- Carries the name and ratings on the side of a micro servo, and shows whether the bottom cover has been opened.
- Side face, measured from the servo's underside: usable from 0.5 to 20.1 mm high and about 22 mm long; the cover's seam crosses it at 3.7 mm.
- The 11.3 mm wide body slides into a frame opening of 11.7 mm, with the label on it.
- Handling, grease and dust.
- 50,000 a year.

The frame opening leaves only 0.4 mm over the body's width, so the label has to be thin and must not lift at its edges. Self-adhesive PET film of 0.1 mm uses a quarter of that play and wipes clean.

At 18.4 mm it covers most of the face's height and can lap the seam at 3.7 mm. The bottom cover then cannot come off without peeling or tearing the film. Plain PET could be peeled with care and laid back unmarked, so the film is a tamper-evident PET, which shows a lasting "void" pattern once it is lifted. The width of 9.9 mm takes less than half the face's length.

Corners of 0.2 mm radius take off the sharp points where peeling starts. The outline is cut with an etched flexible die, as steel rule does not bend cleanly to so small a radius.

The model, in CadQuery:

```python
"""Label, centred on the origin, adhesive side at z = 0; y runs up the servo's side, and the servo's underside lies at y = -10.7."""

import cadquery as cq

LABEL_LENGTH = 18.4
LABEL_WIDTH = 9.9
LABEL_THICK = 0.1
LABEL_R = 0.2

result = (
    cq.Workplane("XY")
    .rect(LABEL_WIDTH, LABEL_LENGTH)
    .extrude(LABEL_THICK)
    .edges("|Z")
    .fillet(LABEL_R)
)
```
